I need the housing for a motor's connections. The datum is the middle of the frame's flat seat, 64 square, with four M4 threads on a 50 square. The seat is hollow, 58 square inside, but for the bosses of these threads and the ribs under the terminal board.

A 2 mm gasket lies on the seat. It seals best at 1.6 and has 8 mm holes round the screws. A terminal board, 50 × 38, stands on the seat and comes up through the housing's floor; its live studs end at 23.5. Six leads rise beside it, 25.5 out on both long sides and up to 11 from the middle lengthwise.

The lid is 95 square and has its own gasket and four M4 screws on an 84 square; its edge may lie up to 50 high. The supply, four cores of 1.5 mm², enters on one long side through an M20 × 1.5 gland with a 24 mm hexagon. A spare entry goes beside it. Housing, frame and the supply's earth lug (M4) must be joined electrically. IP55; 50,000 a year.

Threads, sealing faces and an earth path in one piece suit a die casting in A380, with 2.5 mm walls and a 3 mm floor.

Four pads under the floor, 7.6 mm across and 1.6 mm high, pass through the gasket's holes and stand on the frame. Left bare, they carry the earth from the box to the frame, and they stop the screws from crushing the gasket.

The opening in the floor is a cross. It is 58 mm wide where the leads rise, and keeps metal in the corners for the screws. The box is 27.5 mm high, so its rim stands about 5.5 mm above the studs.

The rim widens to 95 mm for the lid and is 8 mm deep at the corners, where the M4 threads are. Both entries have thickened bosses, faced flat for their seals. They are 37 mm apart, which leaves room to turn the gland's hexagon. The earth screw has its own boss at one end of the board, away from the leads.

CAD program (CadQuery, mm):

```python
"""Terminal box. Heights count from the floor's underside, 1.6 mm above the frame's seat."""

from math import radians, tan
import cadquery as cq

DRAFT, CORE_DRAFT = 1.5, 3
HOLLOW_W = 58
BOX_W = 81
BOX_H = 27.5
BOX_WALL = 2.5
BOX_FLOOR = 3
BOX_DRAFT = 2.5
RIM_W, RIM_R, RIM_T, EAR_W, EAR_H, LID_PITCH = 95, 5.5, 3, 15, 8, 84
ENTRY_D, ENTRY_PITCH, ENTRY_Z, ENTRY_FACE, ENTRY_BOSS = 20, 37, 13.5, 48, 25
GASKET_GAP = 1.6
BOX_PAD_D = 7.6
BOX_PITCH, WINDOW_L, WINDOW_W, WINDOW_R = 50, 54, 40, 3
EARTH_AT, EARTH_TOP = (33, 0), 14  # at the board's end, clear of the leads and of the supply's lugs
M4_HOLE, M4_DEPTH = 4.5, 9


def rounded_square(width, radius):
    """A square with rounded corners, centred on the origin."""
    return cq.Sketch().rect(width, width).vertices().fillet(radius)


def tapped(d, pitch, depth):
    """The room of a blind thread below z = 0: drilled two pitches deeper, and ending in the drill's point."""
    r, floor = (d - pitch) / 2, -depth - 2 * pitch
    points = [(0, 0), (d / 2, 0), (d / 2, -depth), (r, -depth), (r, floor), (0, floor - r * tan(radians(31)))]
    return cq.Workplane("XZ").polyline(points).close().revolve(360, (0, 0, 0), (0, 1, 0))


def window():
    """The opening through the floor of the box: as wide as the hollow in the frame's seat where the leads rise, with a corner left for each screw."""
    a, b, c = WINDOW_L / 2, WINDOW_W / 2, HOLLOW_W / 2
    points = [
        (a, b), (b, b), (b, c), (-b, c), (-b, b), (-a, b),
        (-a, -b), (-b, -b), (-b, -c), (b, -c), (b, -b), (a, -b), (a, b),
    ]
    return cq.Sketch().polygon(points).vertices().fillet(WINDOW_R)


ENTRIES = [(side * ENTRY_PITCH / 2, 0) for side in (-1, 1)]
machined = True

box = (
    cq.Workplane("XY")
    .placeSketch(rounded_square(BOX_W, 3.5))
    .extrude(BOX_H, taper=-BOX_DRAFT)
    .faces("<Z")
    .edges()
    .fillet(1.5)
)
# the pads set the gasket's squeeze and earth the frame
pads = (
    cq.Workplane("XY")
    .rarray(BOX_PITCH, BOX_PITCH, 2, 2)
    .circle(BOX_PAD_D / 2)
    .extrude(-GASKET_GAP, taper=CORE_DRAFT)
)
box = box.union(pads)

# Rim, deeper at the corners and over the entries
rim = (
    cq.Workplane("XY", origin=(0, 0, BOX_H))
    .placeSketch(rounded_square(RIM_W, RIM_R))
    .extrude(-EAR_H, taper=DRAFT)
)
under_rim = cq.Workplane("XY", origin=(0, 0, BOX_H - RIM_T))
sides = under_rim.rect(RIM_W + 4, RIM_W - 2 * EAR_W).extrude(-EAR_H, taper=-10)
back = (
    under_rim.center(0, (RIM_W / 2 + 2) / 2)
    .rect(RIM_W - 2 * EAR_W, RIM_W / 2 + 2)
    .extrude(-EAR_H, taper=-10)
)
box = box.union(rim.cut(sides).cut(back))

boss_r, boss_top = ENTRY_BOSS / 2, BOX_H - ENTRY_Z
boss_w = (ENTRY_BOSS + 1) / 2
boss_foot = boss_w - boss_top / tan(radians(88))
entry_boss = (
    cq.Workplane("XZ", origin=(0, -ENTRY_FACE, ENTRY_Z))
    .moveTo(-boss_foot, 0)
    .lineTo(-boss_r, 0)
    .threePointArc((0, -boss_r), (boss_r, 0))
    .lineTo(boss_foot, 0)
    .lineTo(boss_w, boss_top)
    .lineTo(-boss_w, boss_top)
    .close()
    .extrude(-9)
)
for x, _ in ENTRIES:
    box = box.union(entry_boss.translate((x, 0, 0)))

hollow = (
    cq.Workplane("XY", origin=(0, 0, BOX_FLOOR))
    .placeSketch(rounded_square(BOX_W - 2 * BOX_WALL, 4))
    .extrude(BOX_H, taper=-BOX_DRAFT)
)
box = (
    box.cut(hollow)
    .faces(cq.selectors.NearestToPointSelector((0, 0, BOX_FLOOR)))
    .edges()
    .fillet(1)
)

# boss of the earth screw
earth_boss = (
    cq.Workplane("XY", origin=(*EARTH_AT, EARTH_TOP))
    .moveTo(0, 4.5)
    .threePointArc((-4.5, 0), (0, -4.5))
    .lineTo(6.2, -4.5)
    .lineTo(6.2, 4.5)
    .close()
    .extrude(1 - EARTH_TOP, taper=-DRAFT)
)
box = box.union(earth_boss)

below = cq.Workplane("XY", origin=(0, 0, -GASKET_GAP))
opening = below.placeSketch(window()).extrude(GASKET_GAP + BOX_FLOOR, taper=-CORE_DRAFT)
screw_holes = (
    below.rarray(BOX_PITCH, BOX_PITCH, 2, 2)
    .circle(M4_HOLE / 2)
    .extrude(GASKET_GAP + BOX_FLOOR, taper=-CORE_DRAFT)
)
box = box.cut(opening).cut(screw_holes)

if machined:
    lid_holes = (
        cq.Workplane("XY", origin=(0, 0, BOX_H))
        .rarray(LID_PITCH, LID_PITCH, 2, 2)
        .circle(2)
        .extrude(-EAR_H)
    )
    entry_holes = (
        cq.Workplane("XZ", origin=(0, -ENTRY_FACE, ENTRY_Z))
        .pushPoints(ENTRIES)
        .circle(ENTRY_D / 2)
        .extrude(-11)
    )
    box = (
        box.cut(tapped(4, 0.7, M4_DEPTH).translate((*EARTH_AT, EARTH_TOP)))
        .cut(lid_holes)
        .cut(entry_holes)
    )

result = box
```
